Design the lower rear panel of a driverless cart, 300 mm wide between two corner skirts. Seen from behind, x runs to the right from the centreline; z is from the floor, and depth is measured inward from the outer face.

Through it must pass or look:
- a charging block, 120 × 32 mm, centred at z 78
- an obstacle sensor 40 mm wide at x −102, from z 84 up to the panel above, which starts at z 103
- a bumper's 8 mm lead at x 80, z 46

The bumper's rail takes M5 screws at x ±110, z 46. The foam pushes with about 0.3 kN when the cart backs into something.

The frame's belly plate starts 30 mm in, with its underside at z 32 and M5 nuts at x ±90, 40 mm in. Two higher M5 screws with 11.8 mm heads, at x ±78 and 18 mm in, are driven from below. Allow 1.5 mm for frame error. 200 a year.

One fold does the main job: an upright face, and a 50 mm flange that reaches 20 mm under the belly plate. The flange is screwed there from below through 8 mm holes, which give the 1.5 mm of float. Two 15 mm holes beside them let the higher screws and their key through.

The face is 298.5 mm wide, so a 1.5 mm seam remains at each side once the neighbours keep their half, and it ends at z 102.4, just under the panel above.

The charging window is 123 × 35 mm, 1.5 mm larger all round than the block, which matches the float. The sensor's opening is a notch from the top edge. The bumper's screws get 5.5 mm holes low on the face, near the fold, where the sheet is stiffest. Its lead gets 9 mm, at x 60 and not at the brief's x 80. At x 80 that lead runs in right over the 15 mm hole at x 78, which spans x 70.5 to 85.5, and bars the way of the screw and its key. At x 60 an 8 mm lead passes 6.5 mm clear of the key's way, and 10 mm of sheet remains between its hole and the charging window. The bumper's designer is asked to move the lead's exit from the rail by 20 mm, to x 60 too, and this must be settled before the skirt is made; from there the lead has to run straight in or toward the centreline.

The sheet is 1.5 mm DC01. A laser cuts every opening with the blank, so they cost no extra set-up.

CAD program (build123d, mm):

```python
"""Tail skirt. Windows for the charging plates and the rear sensor."""

import math
from build123d import *

LENGTH = 1000
FACET = 150
Z_BAND = 103
SKIN = 1.5
SEAM = 0.75
BAND_SEAM = 0.6
PANE_W = 96
PANE_H = 19
PANE_BAR = 6
CLIP_HOLE = 16.5
PANEL_CLIP_X = 78
SKIRT_FLANGE = 50
SKIRT_SCREW = (90, 460)
KEY_WAY = 15
COVER_HOLE = 8  # lets each cover float 1.5 on the welded frame
Z_BELLY = 32
SENSOR = (40, 24, 20)
CONTACTS_FACE = (120, 32)
Z_CONTACTS = 78
Z_BUMPER = 46
BUMPER_BOLTS, BUMPER_LEAD_X, BUMPER_LEAD_D = 220, -60, 8  # the lead passes beside the key's way
BREAK = 0.5
CLEAR = {3: 3.4, 4: 4.5, 5: 5.5, 6: 6.6, 8: 9, 10: 11}  # ISO 273 medium
Z_SKIRT_TOP = Z_BAND - BAND_SEAM
PANE_XS = (-PANE_W - PANE_BAR, 0, PANE_W + PANE_BAR)
SIDES = (-1, 1)
CORNERS = [(sx, sy) for sx in SIDES for sy in SIDES]  # the four pairs of signs


def grid(centre, pitch):
    """Four points round a centre, or two if one pitch is 0."""
    return sorted({(centre[0] + i * pitch[0] / 2, centre[1] + j * pitch[1] / 2) for i, j in CORNERS})


def folded(t, *corners, plane=Plane.XY):
    """The section of a bent sheet, t thick to the left of the line through the corners. A third number is that bend's inside radius, else t."""
    points, faces = [Vector(c[:2]) for c in corners], []
    ways = [(b - a).normalized() for a, b in zip(points, points[1:])]
    lefts = [w.rotate(Axis.Z, 90) for w in ways]
    for depth in (0, t):
        edges, last = [], points[0] + lefts[0] * depth
        for k in range(1, len(points) - 1):
            turn = math.degrees(math.atan2(ways[k - 1].cross(ways[k]).Z, ways[k - 1].dot(ways[k])))
            radius = (corners[k][2] if len(corners[k]) > 2 else t) + t * (turn > 0)
            begin = points[k] - ways[k - 1] * radius * math.tan(math.radians(abs(turn) / 2))
            centre = begin + lefts[k - 1] * math.copysign(radius, turn)
            arc = [centre + (begin + lefts[k - 1] * depth - centre).rotate(Axis.Z, turn * f) for f in (0, 0.5, 1)]
            edges += [Edge.make_line(last, arc[0]), Edge.make_three_point_arc(*arc)]
            last = arc[2]
        faces.append(edges + [Edge.make_line(last, points[-1] + lefts[-1] * depth)])
    ends = [Edge.make_line(points[k], points[k] + lefts[k] * t) for k in (0, -1)]
    return plane * Face(Wire(faces[0] + faces[1] + ends))


def end_skirt():
    """The section of a middle skirt: its face at y = 0, its flange under the belly plate."""
    return folded(SKIN, (0, Z_SKIRT_TOP), (0, Z_BELLY - SKIN), (SKIRT_FLANGE, Z_BELLY - SKIN), plane=Plane.YZ)


with BuildPart() as skirt:
    extrude(end_skirt(), FACET - SEAM, both=True)
    with BuildSketch(Plane.XZ):
        with Locations((0, Z_CONTACTS)):
            RectangleRounded(CONTACTS_FACE[0] + 3, CONTACTS_FACE[1] + 3, 2)
        with Locations((-PANE_XS[2], Z_BAND)):
            Rectangle(SENSOR[0], 2 * PANE_H)
        with Locations(*grid((0, Z_BUMPER), (BUMPER_BOLTS, 0))):
            Circle(CLEAR[5] / 2)
        with Locations((-BUMPER_LEAD_X, Z_BUMPER)):
            Circle(BUMPER_LEAD_D / 2 + BREAK)
    extrude(amount=-SKIN, mode=Mode.SUBTRACT)
    with Locations(*grid((0, LENGTH / 2 - SKIRT_SCREW[1]), (2 * SKIRT_SCREW[0], 0))):
        Hole(COVER_HOLE / 2)
    with Locations(*grid((0, SKIN + CLIP_HOLE), (2 * PANEL_CLIP_X, 0))):
        Hole(KEY_WAY / 2)

result = skirt.part
```
